Dry housing for a pool robot's three motors, used to 5 m depth; 5,000 a year. A flat cover closes its underside. Datum: centre of the open rim, z up.

- Two drive motors, 52 mm across and 100 long, lie along x at z 27, faces at x ±134. Wedges square them to the end walls. Four M4 each on a 34 mm square.
- Pump motor, 63 × 100, hangs under the roof at z 106; four M4 on a 32 mm square.
- Each shaft leaves through two seals 22 × 6, which start 5 mm from the motor's face.
- Board: screws at x −124 and −44, y ±26, z 83.
- Socket M13 in the roof at x −100.
- On top: pump duct on (±50, ±22) at z 125; clamp screws at (127, ±13) for a 13 mm cable at z 122.
- Chassis screws at (±147, ±47.5).

At 5 m the water presses with 0.05 MPa on walls that must not creep away from their seals. I choose PBT-GF30, which is stiff and takes up little water, moulded open side down.

The motors set the room: 272 × 76 × 106 mm. The walls are 3.5 mm. Fixed at roof and flange, the long wall sees 0.5 × 0.05 × (106/3.5)² = 23 MPa; five ribs on each side stiffen it further.

The flange takes 16 screws and a groove 2.3 mm deep for a 3 mm cord, which squeezes it by 23 %. Depth presses the cover on. A leak test at 0.5 bar inside lifts it with about 1,100 N, or 70 N a screw.

Each seal pair sits in a 22 mm bore with a lead-in. Every motor screw has a recess for an O-ring under its head. Posts for duct, clamp and board are moulded on. A slide at each end forms the seal housing and screw pads.

CAD program (CadQuery, mm):

```python
"""Motor box. Its open rim lies at z = 73, so heights here are 73 more than in the brief."""

import math
import cadquery as cq

DRAFT = 1
PILOT, CLEAR, BOSS = 3.3, 4.6, 8.6  # core hole, clearance hole and boss for 4.2 mm thread-forming screws
CABLE_D = 13
DRIVE_Z = 100
BOX_X, BOX_Y, BOX_Z, ROOF_Z, BOX_WALL = 136, 38, 73, 179, 3.5  # inside of the sealed box
ROOF_TOP = ROOF_Z + BOX_WALL
FLANGE_TOP = BOX_Z + 4
FLANGE = (BOX_X + 17, BOX_Y + 15.5, 6)  # half length, half width, corner radius
BOX_SCREWS = [(x, s * (BOX_Y + 10)) for x in (-120, -72, -24, 24, 72, 120) for s in (1, -1)] + [(a * (BOX_X + 11.5), b * 31) for a in (1, -1) for b in (1, -1)]
BOX_FOOT = (BOX_X + 11, BOX_Y + 9.5)
GROOVE = (3.8, 2.3)
FACE_X, PAD_X, MOTOR_SQUARE = 134, 141, 34  # gear motor's seat and screws
PUMP_SQUARE = 32
SEAL_D, SEAL_W, SPIGOT_L = 22, 6, 5  # two seals on each shaft, with grease between them
SEALS_END = SPIGOT_L + 2 * SEAL_W + 0.5  # from a motor's face to the mouth of its seals' housing
SCREW_RECESS = (7.4, 1.2)
DUCT_Z = 199
DUCT_FOOT = (50, 22)
BOARD, BOARD_X, BOARD_Z, BOARD_HOLE = (90, 62, 1.6), -84, 154, (40, 26)
SOCKET_X = -100
SOCKET_D = 13
CLAMP_X = 127
CLAMP_Y = 13
CLAMP_Z = 195
CLAMP_PITCH, CLAMP_BITE = 5, 1.6  # three ribs under the cable bite its jacket; the clamp's own two teeth press between them
FOUR = [(1, 1), (-1, 1), (-1, -1), (1, -1)]


def tan(degrees):
    return math.tan(math.radians(degrees))


def outline(size, inset=0.0):
    """A rectangle of size (half length, half width, corner radius), drawn in by inset."""
    x, y, r = size
    sketch = cq.Sketch().rect(2 * (x - inset), 2 * (y - inset))
    return sketch.vertices().fillet(r - inset) if r else sketch


def stack(size, levels):
    """An outline carried through levels (height, inset)."""
    sections = [outline(size, inset).moved(cq.Location((0, 0, z))) for z, inset in levels]
    return cq.Workplane("XY").placeSketch(*sections).loft(ruled=True)


def prism(size, a, b, draft):
    """An outline raised from a to b; it narrows toward b by the draft."""
    return stack(size, [(a, 0), (b, (b - a) * tan(draft))])


def pegs(plane, points, length, d, draft):
    """Round pins on a workplane, d across at the foot; they narrow by the draft. A negative length goes down."""
    height = abs(length)
    cone = cq.Solid.makeCone(d / 2, d / 2 - height * tan(draft), height, cq.Vector(0, 0, 0), cq.Vector(0, 0, length))
    return plane.pushPoints(points).eachpoint(lambda loc: cone.moved(loc), True)


def level(z):
    return cq.Workplane("XY", origin=(0, 0, z))


BOX_FEET = [(a * BOX_FOOT[0], b * BOX_FOOT[1]) for a, b in FOUR]
BOX = (BOX_X, BOX_Y, 8)
GASKET_LINE = -BOX_WALL / 2 - 1.2  # outside the box's inner face
GEAR_SCREWS = [(a * MOTOR_SQUARE / 2, b * MOTOR_SQUARE / 2) for a, b in FOUR]  # from the drive shaft
PUMP_SCREWS = [(a * PUMP_SQUARE / 2, b * PUMP_SQUARE / 2) for a, b in FOUR]
DUCT_FEET = [(a * DUCT_FOOT[0], b * DUCT_FOOT[1]) for a, b in FOUR]
BOARD_SEATS = [(BOARD_X + a * BOARD_HOLE[0], b * BOARD_HOLE[1]) for a, b in FOUR]
CLAMP_SEATS = [(CLAMP_X, s * CLAMP_Y) for s in (1, -1)]
DUCT_SEAT = DUCT_Z - 1
CENTRE = [(0, 0)]

mouth, seal_top = FACE_X + SEALS_END, ROOF_Z + SEALS_END

# walls, flange and outer ribs
box = stack(BOX, [(BOX_Z, -BOX_WALL), (ROOF_TOP - 2, -BOX_WALL + 1.15), (ROOF_TOP, -BOX_WALL + 3)])
box = box.union(prism(FLANGE, BOX_Z, FLANGE_TOP, DRAFT))
rib = (
    cq.Workplane("YZ")
    .polyline([(BOX_Y + 1, FLANGE_TOP), (BOX_Y + 10, FLANGE_TOP), (BOX_Y + 4, ROOF_Z - 6), (BOX_Y, ROOF_Z - 6)])
    .close()
    .extrude(2, both=True)
    .intersect(prism((1.9, 60, 0), FLANGE_TOP, ROOF_Z, 0.55))
)
for x in (-96, -48, 0, 48, 96):
    box = box.union(rib.translate((x, 0, 0))).union(rib.mirror("XZ").translate((x, 0, 0)))
box = box.cut(prism(BOX, BOX_Z, ROOF_Z, 0.6))

# seal housings and gear motor pads on both ends
ends = [cq.Workplane(cq.Plane((0, 0, DRIVE_Z), (0, s, 0), (s, 0, 0))) for s in (1, -1)]
for end in ends:
    foot = end.workplane(offset=BOX_X + 1)
    box = box.union(pegs(foot, CENTRE, mouth - BOX_X - 1, SEAL_D + 6.4, 0.6))
    box = box.union(pegs(foot, GEAR_SCREWS, PAD_X - BOX_X - 1, 10.4, 0.6))

# roof: seal housing, cable ribs, screw bosses, and the board's seats inside
roof = level(ROOF_TOP)
box = box.union(pegs(roof, CENTRE, seal_top - ROOF_TOP, SEAL_D + 6.4, 0.6))
for k, reach in ((-1, 7), (0, CLAMP_Y), (1, 7)):
    tooth = prism((1.2, reach, 0), ROOF_TOP, CLAMP_Z - CABLE_D / 2 + CLAMP_BITE, DRAFT)
    box = box.union(tooth.translate((CLAMP_X + k * CLAMP_PITCH, 0, 0)))
box = box.union(pegs(roof, DUCT_FEET, DUCT_SEAT - ROOF_TOP, BOSS + 0.4, 0.6))
box = box.union(pegs(roof, CLAMP_SEATS, CLAMP_Z + 1.5 - ROOF_TOP, BOSS + 0.4, 0.6))
box = box.union(pegs(level(ROOF_Z), BOARD_SEATS, BOARD_Z + BOARD[2] - ROOF_Z, 6.8, 0.6))

# holes in the ends
for end in ends:
    rim = end.workplane(offset=mouth)
    box = box.copyWorkplane(rim).pushPoints(CENTRE).hole(SEAL_D, SEALS_END + 1)
    box = box.cut(pegs(rim, CENTRE, -1, SEAL_D + 0.8, 20))
    box = (
        box.copyWorkplane(end.workplane(offset=PAD_X))
        .pushPoints(GEAR_SCREWS)
        .cboreHole(4.3, SCREW_RECESS[0], SCREW_RECESS[1], PAD_X - FACE_X + 1)
    )

# holes in the flange and the roof
box = box.copyWorkplane(level(FLANGE_TOP)).pushPoints(BOX_SCREWS + BOX_FEET).hole(CLEAR, FLANGE_TOP - BOX_Z + 1)
box = box.copyWorkplane(level(seal_top)).pushPoints(CENTRE).hole(SEAL_D, SEALS_END + 1)
box = box.cut(pegs(level(seal_top), CENTRE, -1, SEAL_D + 0.8, 20))
box = box.copyWorkplane(roof).pushPoints([(SOCKET_X, 0)]).hole(SOCKET_D + 0.2, BOX_WALL + 1)
box = box.copyWorkplane(roof).pushPoints(PUMP_SCREWS).cboreHole(4.3, SCREW_RECESS[0], SCREW_RECESS[1], BOX_WALL + 1)
box = box.cut(pegs(level(DUCT_SEAT), DUCT_FEET + CLAMP_SEATS, ROOF_TOP - 0.5 - DUCT_SEAT, PILOT + 0.15, 0.55))
box = box.cut(level(BOARD_Z).pushPoints(BOARD_SEATS).circle(2.3 / 2).extrude(ROOF_Z - 1 - BOARD_Z))

# gasket groove in the rim
groove = (
    level(BOX_Z)
    .placeSketch(outline(BOX, GASKET_LINE - GROOVE[0] / 2))
    .extrude(GROOVE[1])
    .cut(level(BOX_Z).placeSketch(outline(BOX, GASKET_LINE + GROOVE[0] / 2)).extrude(GROOVE[1]))
)
box = box.cut(groove)

result = box
```
